One side of the robot's forearm is open, so that its drive shafts can be reached. This panel shuts it against paint and must come off for service. We make 120 arms a year.

The open side is flat. Take x along its middle from the elbow end. Its half width is 144.3 mm at x 0 and shrinks by 4.65 per 100. End flanges stand up at x 16 and x 781. The elbow's is 19 high over the face. On the tip's, two M8 screw heads reach back to x 771, 31 above the face and 41 to 55 to each side. There are five pairs of M6 threads, at x 60, 243, 426, 609 and 745, and 132, 123, 114, 106 and 100 to each side. They take button-head screws, 10.5 across and 3.3 high.

A hose trough opens through this face and must stay free: from x 447 to the far end, half width 50 narrowing to 47 at x 790, inner corners rounded 46. A 10 mm land runs round it to seal on. There is no pressure inside, but paint mist and solvent outside.

The face is flat, so the panel is too: 6061-T6 sheet, laser-cut, with the screw seats milled after, then painted. It can be made again from its outline if one is damaged in service.

It runs from x 20 to 780, which leaves 4 mm at the elbow's flange and about 1 at the tip's. The sides follow the taper of the open side: 287 wide at the elbow and 216 at the tip. The cut for the hose trough is open at the tip end, so the panel can be lifted off without pulling the hoses out. It doesn't come straight off, because the two screw heads overhang its tip end by 9: lift it 22, slide it 12 toward the elbow, over the flange there, and then take it away.

Thickness comes from the screws. Their heads are sunk 3 mm in 12 mm seats, to leave little for paint or hoses to catch on, and as much metal has to stay under them. That makes 6 mm. The ten holes are 6.6, which leaves 0.3 round each screw. The screws are up to 183 apart along the sides and 264 across the elbow end, and the bare faces wouldn't keep solvent out, so the panel is fitted with flange sealant all round its rim and on the trough's land, fresh each time it has been off.

The model, in build123d:

```python
"""Forearm panel."""

import functools
import math
from typing import NamedTuple
from build123d import *

PITCH = {3: 0.5, 4: 0.7, 5: 0.8, 6: 1, 8: 1.25, 10: 1.5, 12: 1.75, 16: 2}
CLEAR = {3: 3.4, 4: 4.5, 5: 5.5, 6: 6.6, 8: 9, 10: 11, 12: 13.5, 16: 17.5, 20: 22}
ELBOW_X = (-260, 340)
MOTOR_PLATE_T = 16
ROOT_X = ELBOW_X[1] + MOTOR_PLATE_T
TIP_X = 1150
ROOT_SECTION, TIP_SECTION = (-94, 146, 22, 108, 48), (-39, 108, 48, 100, 42)  # open side y, half depth, bevel from y, back y, half back
PANEL_T, PANEL_X, PANEL_SCREWS_X = 6, (20, 780), (60, 243, 426, 609, 745)
TROUGH_MOUTH = (447, 50, 47, 46)  # in the panel: where it starts, half its width there and at the tip, corner radius


def cos(degrees):
    return math.cos(math.radians(degrees))


def tan(degrees):
    return math.tan(math.radians(degrees))


def both_sides(points):
    """The points and their mirror images in the x axis, in the order of an outline; a third figure is kept."""
    return [*points, *((x, -y, *rest) for x, y, *rest in reversed(points))]


def outline(*corners):
    """A face through corners (x, y) or (x, y, corner radius)."""
    points = [Vector(c[0], c[1]) for c in corners]
    edges, ends = [], []
    for k, (p, corner) in enumerate(zip(points, corners)):
        radius = corner[2] if len(corner) > 2 else 0
        back, on = (points[k - 1] - p).normalized(), (points[(k + 1) % len(points)] - p).normalized()
        half = math.acos(max(-1, min(1, back.dot(on)))) / 2
        ends.append((p + back * radius / math.tan(half), p + on * radius / math.tan(half)) if radius else (p, p))
        if radius:
            edges.append(Edge.make_three_point_arc(ends[k][0], p + (back + on).normalized() * radius * (1 / math.sin(half) - 1), ends[k][1]))
    edges += [Edge.make_line(a[1], b[0]) for a, b in zip(ends, ends[1:] + ends[:1]) if (a[1] - b[0]).length > 1e-6]
    face = Face(Wire.combine(edges, 1e-5)[0])
    return face if face.normal_at().Z > 0 else -face


def inset(face, by):
    """The face with its edge moved inward; a negative figure moves it outward."""
    moved = Face(face.outer_wire().offset_2d(-by, Kind.INTERSECTION)) if by else face
    return moved if moved.normal_at().Z > 0 else -moved


def pad(plane, face, z0, z1, draft=0, mode=Mode.ADD):
    """Extrudes a sketch between two levels of a plane; with draft it narrows toward z1."""
    if draft < 0:
        face, z0, z1, draft = inset(face, abs(z1 - z0) * tan(draft)), z1, z0, -draft
    if draft:
        solid = Solid.extrude_taper(face, (0, 0, abs(z1 - z0)), draft)
        add(plane.offset(z0).location * (solid if z1 > z0 else solid.mirror(Plane.XY)), mode=mode)
    else:
        extrude(plane.offset(z0).location * face, z1 - z0, dir=plane.z_dir, mode=mode)


class Holes(NamedTuple):
    """A pattern of like holes, from level `mouth` to level `end` along a plane's normal."""
    plane: Plane
    at: list
    mouth: float
    end: float
    d: float  # the hole's diameter, or the thread's
    kind: str = "through"  # "through", "blind", "tapped" (blind), "tapped through", "reamed" (blind) or "reamed through"
    sink: tuple = (0, 0)  # counterbore: diameter, depth
    fine: float = 0  # pitch, if not the coarse one

    @property
    def pitch(self):
        return self.fine or PITCH[self.d]

    @property
    def drill(self):
        if "tapped" not in self.kind:
            return self.d - 0.2 * ("reamed" in self.kind)
        core = self.d - self.pitch + 0.02
        return round(core, 1) if core < 13 else round(2 * core) / 2

    @property
    def depth(self):
        return abs(self.end - self.mouth)

    @property
    def drilled_depth(self):
        return self.depth + {"tapped": 2 * self.pitch if self.kind == "tapped" else 0, "reamed": 0.5}.get(self.kind, 0)

    def mouths(self, deeper=0):
        """A place at each mouth, with +z out of the hole."""
        flip = Rot(180 * (self.end > self.mouth), 0, 0)
        return [self.plane.location * Pos(x, y, self.mouth) * flip * Pos(0, 0, -deeper) for x, y in self.at]

    @property
    def seats(self):
        """Where the screws' heads bear."""
        return self.mouths(self.sink[1])

    @property
    def threads(self):
        return [{"male": False, "d": self.d, "pitch": self.pitch, "from": list(a.position), "to": list(b.position)}
                for a, b in zip(self.mouths(), self.mouths(self.depth))]


def drill(*patterns):
    """Cuts the holes; a blind one ends in the point of a 140 degree drill."""
    tools = []
    for holes in patterns:
        r, (sink_d, sunk), deep = holes.d / 2, holes.sink, holes.drilled_depth
        profile = [(0, 0), *([(sink_d / 2, 0), (sink_d / 2, -sunk), (r, -sunk)] if sunk else [(r, 0)]), (r, -holes.depth)]
        if "through" in holes.kind:
            profile += [(0, -holes.depth)]
        else:
            profile += [(holes.drill / 2, -holes.depth), (holes.drill / 2, -deep)] * (holes.kind != "blind") + [(0, -deep - holes.drill / 2 * tan(20))]
        tool = Solid.revolve(Plane.XZ * outline(*profile), 360, Axis.Z)
        tools += [place * tool for place in holes.mouths()]
    add(tools, mode=Mode.SUBTRACT)


PANEL_SLOPE = math.degrees(math.atan2(TIP_SECTION[0] - ROOT_SECTION[0], TIP_X - ROOT_X))


def forearm_half(along):
    """Half the forearm's depth at its open side, so far along the panel."""
    return ROOT_SECTION[1] - 1.7 + (TIP_SECTION[1] - ROOT_SECTION[1] + 1) * along * cos(PANEL_SLOPE) / (TIP_X - ROOT_X)


PANEL_BOLTS = both_sides([(x, round(forearm_half(x) - 10)) for x in PANEL_SCREWS_X])
PANEL_HOLES = Holes(Plane.XY, PANEL_BOLTS, PANEL_T, 0, CLEAR[6], sink=(12, 3))


def panel_outline(x0, x1, by=0, r=6):
    return outline(*both_sides([(x0, by - forearm_half(x0), r), (x1, by - forearm_half(x1), r)]))


def trough_mouth(by=0):
    """The trough's outline on the panel's face, or one so far outside it. It runs on past the panel's end."""
    nose, half, tip_half, corner = TROUGH_MOUTH
    return outline(*both_sides([(nose - by, -half - by, corner + by), (PANEL_X[1] + 10, -tip_half - by)]))


@functools.cache
def make_forearm_panel():
    with BuildPart() as panel:
        pad(Plane.XY, panel_outline(*PANEL_X), 0, PANEL_T)
        pad(Plane.XY, trough_mouth(), 0, PANEL_T, mode=Mode.SUBTRACT)
        drill(PANEL_HOLES)
    return panel.part


result = make_forearm_panel()
```
